On the front of a 52 mm wide transfer switch, this part covers live electronics and forms the nose, 45 mm high, that passes the 46 mm window of a distribution board's cover. It closes an opening 45.2 mm high, give or take 0.3 for draft, between shoulders 1.7 mm thick, with their front 60 mm from the case's back, over side walls 41.6 mm high that bow forward from 66.2 to 70 mm. At across/height in mm from the nose's centre it passes 5 mm lamps at 16.7/16, 16.7/8.9 and 16.7/-14.8, a 3.2 mm square knob at 11.8/-1.5 that slides 4 mm upright, and a 9.2 mm wide handle at -13.9/0 that swings 16° each way about an axis 52 mm from the back; flags at 0.8/±3.8 must be seen, and 100,000 a year are fitted indoors at up to 40 °C.

Flame-retardant polycarbonate, injection moulded, covers the electronics and is tough enough for a snap fit. The case's own side walls close the ends, so the cap is a simple channel with 1.6 mm walls, bowed like the walls beneath it.

Four tabs, each 8 mm wide, carry barbs that catch 0.4 to 0.7 mm behind the shoulders. To pass, the 1.6 mm flange bends over about 8 mm, a strain of up to 1.5 x 1.6 x 0.7 / 8² = 2.6%. The barbs face outward and the mould parts at their catching face; every opening points forward. So the whole cap is pulled to the front without slides.

The lamp holes are 5.3 mm, for 5 mm lamps. The knob's slot is 8 mm long: 4 mm of travel, 3.2 mm of knob and 0.8 mm of play. The handle has a 9.7 x 22 mm slot, 0.25 mm clear at each side, and two 5.4 x 2.4 mm windows show the flags. A field round handle and windows stands 0.3 mm proud.

The model, in FreeCAD:

```python
"""Cap. x runs forward from the case's back; y runs up and z across, to the left as seen from the front, both from the nose's centre."""

import math

import FreeCAD as App
import Part
from FreeCAD import Vector

DRAFT = 0.5
WALL = 1.7
HALF = 26  # half the width
SHOULDER = 60
NOSE, NOSE_EDGE, CROWN, CAP_WALL = 22.5, 67.3, 71.7, 1.6  # DIN 43880 nose, 45 high
CATCH, TAB_X = SHOULDER - WALL - 0.15, 17  # the cap's barbs
DRUM = (-18.5, -9.3)
WINDOW_X = 0.8
WINDOW_PITCH = 7.6
LAMP_X, LAMPS = 16.7, [(62.6, 16), (62.6, 8.9), (61.6, -14.8)]  # flanges: source I, source II, load
KNOB_X, KNOB_V, KNOB_TRAVEL = 11.8, -1.5, 4


def box(x, u0, u1, v0, v1):
    """Sketches a rectangle by its edges."""
    corners = [Vector(x, u0, v0), Vector(x, u1, v0), Vector(x, u1, v1), Vector(x, u0, v1)]
    return Part.Face(Part.makePolygon(corners + corners[:1]))


def discs(x, points, d):
    """Sketches a circle at each point."""
    return [Part.Face(Part.Wire(Part.makeCircle(d / 2, Vector(x, u, v), Vector(1, 0, 0)))) for u, v in points]


def slot(x, u, v, length, width):
    """Sketches a slot round a point, its length across the case."""
    r = width / 2
    h = length / 2 - r
    a, b = Vector(x, u - r, v - h), Vector(x, u + r, v - h)
    c, d = Vector(x, u + r, v + h), Vector(x, u - r, v + h)
    return Part.Face(Part.Wire([
        Part.Arc(a, Vector(x, u, v - h - r), b).toShape(),
        Part.LineSegment(b, c).toShape(),
        Part.Arc(c, Vector(x, u, v + h + r), d).toShape(),
        Part.LineSegment(d, a).toShape(),
    ]))


def nose(inset, foot, neutral):
    """Sketches the section of the nose, less an inset, its sides drafted from x = neutral."""
    half = NOSE - inset
    edge, crown = NOSE_EDGE - 0.65 * inset, CROWN - inset
    r = 1 - inset / 3
    lean = math.radians(DRAFT)

    # crown arc, and the centre of the corner's rounding
    rise = crown - edge
    radius = (half**2 + rise**2) / (2 * rise)
    centre = crown - radius
    x, y = centre + math.sqrt((radius - r) ** 2 - (half - r) ** 2), half - r

    # the rounding runs from the drafted side to the crown; angles are from +y towards +x
    gap = (r - (x - neutral) * math.tan(lean)) * math.cos(lean)
    start = lean - math.acos(gap / r)
    end = math.atan2(x - centre, y)
    p, m, q = [Vector(x + r * math.sin(a), y + r * math.cos(a), 0) for a in (start, (start + end) / 2, end)]
    f = Vector(foot, half - (foot - neutral) * math.tan(lean), 0)
    f2, p2, m2, q2 = [Vector(v.x, -v.y, 0) for v in (f, p, m, q)]
    return Part.Face(Part.Wire([
        Part.LineSegment(f, p).toShape(),
        Part.Arc(p, m, q).toShape(),
        Part.Arc(q, Vector(crown, 0, 0), q2).toShape(),
        Part.Arc(q2, m2, p2).toShape(),
        Part.LineSegment(p2, f2).toShape(),
        Part.LineSegment(f2, f).toShape(),
    ]))


def cap_blank():
    """The outside of the cap: it is drawn facing +x, with its ends drafted."""
    section = nose(0, SHOULDER - 3.4, CATCH)
    section.translate(Vector(0, 0, -HALF - 1))
    blank = section.extrude(Vector(0, 0, 2 * HALF + 2))
    x0, x1 = SHOULDER - 5, CROWN + 1
    z0, z1 = [HALF - (x - CATCH) * math.tan(math.radians(DRAFT)) for x in (x0, x1)]
    y = -NOSE - 1
    ends = Part.Face(Part.makePolygon([
        Vector(x0, y, -z0), Vector(x1, y, -z1), Vector(x1, y, z1), Vector(x0, y, z0), Vector(x0, y, -z0),
    ]))
    return blank.common(ends.extrude(Vector(0, 2 * NOSE + 2, 0)))


cap = cap_blank()
panel = box(CROWN + 1, -14.8, 14.8, -22.5, 5.2).extrude(Vector(-5, 0, 0))
field = panel.common(cap_blank().translated(Vector(0.3, 0, 0)))
cap = cap.fuse(field).removeSplitter()  # raised field round handle and flags

hollow = nose(CAP_WALL, SHOULDER - 4, NOSE_EDGE - 2)
hollow.translate(Vector(0, 0, -HALF - 1))
cap = cap.cut(hollow.extrude(Vector(0, 0, 2 * HALF + 2)))

# leaves four tabs
for z0, z1 in [(-HALF - 1, -TAB_X - 4), (-TAB_X + 4, TAB_X - 4), (TAB_X + 4, HALF + 1)]:
    cap = cap.cut(box(SHOULDER, -NOSE - 1, NOSE + 1, z0, z1).extrude(Vector(-5, 0, 0)))

# barbs
barbs = []
for z in (-TAB_X, TAB_X):
    for side in (-1, 1):
        points = [
            Vector(x, side * y, z - 4)
            for x, y in [
                (CATCH - 1.65, NOSE - 0.3),
                (CATCH, NOSE - 0.3),
                (CATCH, NOSE + 0.6),
                (CATCH - 0.5, NOSE + 0.6),
            ]
        ]
        barbs.append(Part.Face(Part.makePolygon(points + points[:1])).extrude(Vector(0, 0, 8)))
cap = cap.multiFuse(barbs).removeSplitter()

top = CROWN + 1
openings = discs(top, [(v, LAMP_X) for _, v in LAMPS], 5.3)
openings += [slot(top, u, WINDOW_X, 5.4, 2.4) for u in (-WINDOW_PITCH / 2, WINDOW_PITCH / 2)]
knob = KNOB_TRAVEL / 2 + 2
openings.append(box(top, KNOB_V - knob, KNOB_V + knob, KNOB_X - 3.7 / 2, KNOB_X + 3.7 / 2))
openings.append(box(top, -11, 11, DRUM[0] - 0.25, DRUM[1] + 0.25))
for opening in openings:
    cap = cap.cut(opening.extrude(Vector(-7, 0, 0)))

result = cap.removeSplitter()
Part.show(result)
```
